If the steering of a driverless truck overruns, a block on its steering gear must run into a polyurethane buffer at each end of the range. This part holds one buffer, 20 mm in diameter, with an M6 stud 10 mm long, under a flat steel deck. The buffer's axis lies 13 mm below the deck's underside and 119 mm from the steering axis, along the block's path. The gear's upper face turns 25 mm below the deck, and a bearing ring of 105 mm radius stands beside it. The steering drive's peak of 540 N m arrives here as 4.5 kN along the buffer. 600 are made a year.

The load is short but square to the part, so I make it a stubby plate hanging from the deck by a weld: 20 wide, like the buffer, 23 high and 12 thick. At the deck, 4.5 kN × 13 mm on a 20 × 12 section gives about 120 MPa, a third of what S355 yields at.

The buffer's rim comes within 3 mm of the deck. Under a square upper edge, a fillet weld with a throat of 4 mm would reach 5.7 mm down that face and keep the buffer from seating. So this edge has a 6 mm bevel at 45° on the buffer's side, to be welded full and ground flush; the other sides take the fillet. Between the front and back welds, 9 mm apart, the load's moment then makes 6.5 kN, or 81 MPa at most.

The lower edge ends 10 mm below the buffer's axis, which leaves 2 mm over the turning gear; its two corners are rounded by 3 mm. The stud screws into an M6 thread right through the plate, with all 10 mm engaged, so a worn buffer is changed without a nut in that narrow gap. Laser cutting, bevelling, drilling and tapping are all it needs.

The model, in CadQuery:

```python
"""Stop lug. The origin lies on the buffer's axis, in the face that the buffer seats on; y points up, and the deck's underside is at y = 13."""

import cadquery as cq

PLATE = 12  # frame plates
BUFFER_D = 20
BUFFER_DROP = 13
WELD_BEVEL = 6  # on the buffer's side: welded full and ground flush, so that the buffer seats

half = BUFFER_D / 2
lug = (
    cq.Workplane("XY", origin=(0, -half, -PLATE))
    .box(BUFFER_D, half + BUFFER_DROP, PLATE, centered=(True, False, False))
    .edges("|Z and <Y")
    .fillet(3)
    .faces(">Z")
    .workplane(origin=(0, 0, 0))
    .hole(6)
    .edges(">Z and >Y")
    .chamfer(WELD_BEVEL)
)

result = lug
```
